Two toothed cores, each 6.5 mm long, sit at either side of a disc magnet on a stepper motor's shaft, and this is the sheet they are stacked from, twelve to a core, 4.8 million a year; a thirteenth, with holes right through in place of pits and pegs, closes each core's outer end. The shaft's seat measures 5.12 mm and must drive the cores with 0.23 N m without a key; the stator's bore is 26 mm, its poles move the rotor a quarter of a tooth pitch for each 1.8° step, and the rotor can sit up to 0.05 mm off centre. The rotor's outside is ground once it is assembled. Both cores use the same sheet, one of them turned over, and in the press pins in one line, entering the outer end of each core, must leave their teeth half a pitch apart.

A quarter pitch of 1.8° makes the pitch 7.2°, so there are 50 teeth. The outside is 25.84 mm, for a gap of 0.08 mm: close for torque, yet more than the 0.05 mm of runout. Round-bottomed gaps, 0.95 mm wide and 0.7 mm deep, separate the teeth. These are sizes after grinding. The die cuts the outside at 25.94 mm, which leaves 0.05 mm a side to grind off, and the gaps 0.75 mm deep. A sheet cut at 25.84 mm would lose the same 0.1 mm and open the air gap to 0.13 mm. The sheet that closes each core is ground along with these, so its designer is asked for 25.94 mm too.

The sheet is 0.5 mm M400-50A from a progressive die, which also forms the interlocks: five pegs of 1.2 mm on a 9 mm radius, each pressed into the pit of the next sheet.

Their angle does a second job. They lie 1.8°, a quarter pitch, to one side of a tooth. Turned over, the sheet has them on the other side, so lining them up shifts the teeth by 3.6°, half a pitch.

The 5.10 mm bore is 0.02 mm tight on the seat and carries the torque by friction.

The part in CadQuery (millimetres):

```python
"""Rotor lamination."""

import cadquery as cq

SHEET = 0.5
BORE_D = 26
TOOTH_DEPTH = 0.7
LOCK_H, LOCK_GRIP = 0.25, 0.02  # the pegs are that much larger than their pits
AIR_GAP = 0.08
GRIND_STOCK = 0.05  # on the radius; ground off once the rotor is assembled
ROTOR_TEETH, ROTOR_GAP_W = 50, 0.95
ROTOR_LOCKS, ROTOR_LOCK_D, ROTOR_LOCK_AT = 5, 1.2, 9
ROTOR_BORE = 5.1
ROTOR_D = BORE_D - 2 * AIR_GAP  # after grinding
CORE_OFFSET = 180 / ROTOR_TEETH  # half a tooth pitch between the north and the south core


def tooth_gaps():
    """Round-bottomed gaps that reach one tooth depth to either side of the ground radius."""
    return (
        cq.Workplane("XY")
        .polarArray(ROTOR_D / 2, CORE_OFFSET, 360, ROTOR_TEETH)
        .slot2D(2 * TOOTH_DEPTH, ROTOR_GAP_W)
        .extrude(SHEET)
    )


def rotor_sheet():
    return (
        cq.Workplane("XY")
        .circle(ROTOR_D / 2 + GRIND_STOCK)
        .circle(ROTOR_BORE / 2)
        .extrude(SHEET)
        .cut(tooth_gaps())
    )


def locks(z, diameter):
    return (
        cq.Workplane("XY", origin=(0, 0, z))
        .polarArray(ROTOR_LOCK_AT, CORE_OFFSET / 2, 360, ROTOR_LOCKS)
        .circle(diameter / 2)
        .extrude(LOCK_H)
    )


result = (
    rotor_sheet()
    .cut(locks(0, ROTOR_LOCK_D - LOCK_GRIP))
    .union(locks(SHEET, ROTOR_LOCK_D))
)
```
